The sloping cover over a machine's nose is a 2 mm bent sheet that drops between two side walls. It needs a fixing at each edge, and this part provides it.

With x measured rearward from the front axle and z from the floor, the cover's outer face climbs in a straight line from (−70, 262) to (60, 343). Each side wall is 8 mm thick and has 6.6 mm screw holes at (−26, 250) and (40, 292). The part is welded to the underside of the cover and lies flat against the wall's inner face. Screws come from outside.

There is nothing to carry but the cover itself, though it will be taken off often and sites are rough. 200 a year.

Both holes are about 33 mm below the cover's slope, so a plain rectangular plate set along that slope reaches them. It is 125 mm long and 46 mm deep, and its upper edge lies against the sheet's underside for the weld. It starts 12 mm up the slope, which keeps it away from the cover's front bend.

About 15 mm of metal remains between the hole centres and the lower edge. The two lower corners are rounded to 10 mm, so they do not catch as the cover drops between the walls.

The material is 6 mm S235, laser cut. A thinner plate would carry the cover, but 6 mm gives M6 threads a full diameter of engagement. They should survive repeated removal better than threads in the 2 mm sheet. The tab is coated together with the cover.

The model, in CadQuery:

```python
"""Nose tab, drawn lying flat: x is as on the machine, y is the height above the floor, and z is the tab's thickness."""

import math
import cadquery as cq

BODY_FRONT = 180
NOSE_X = -70
NOSE_LINE = [(NOSE_X, 262), (60, 343), (BODY_FRONT, 343)]
NOSE_SCREWS = [(-26, 250), (40, 292)]
COVER_T = 2
TAB_T = 6


def sin(degrees):
    return math.sin(math.radians(degrees))


def cos(degrees):
    return math.cos(math.radians(degrees))


def heading(a, b):
    return math.degrees(math.atan2(b[1] - a[1], b[0] - a[0]))


def polar(start, length, angle):
    return start[0] + length * cos(angle), start[1] + length * sin(angle)


slope = heading(*NOSE_LINE[:2])
start = polar(polar(NOSE_LINE[0], 12, slope), COVER_T, slope - 90)
low = polar(start, 46, slope - 90)

tab = (
    cq.Workplane("XY")
    .polyline([start, low, polar(low, 125, slope), polar(start, 125, slope)])
    .close()
    .extrude(TAB_T)
    .edges("|Z")
    .edges("<Y or >X")
    .fillet(10)
    .faces(">Z")
    .workplane(origin=(0, 0, 0))
    .pushPoints(NOSE_SCREWS)
    .hole(6)
)

result = tab
```
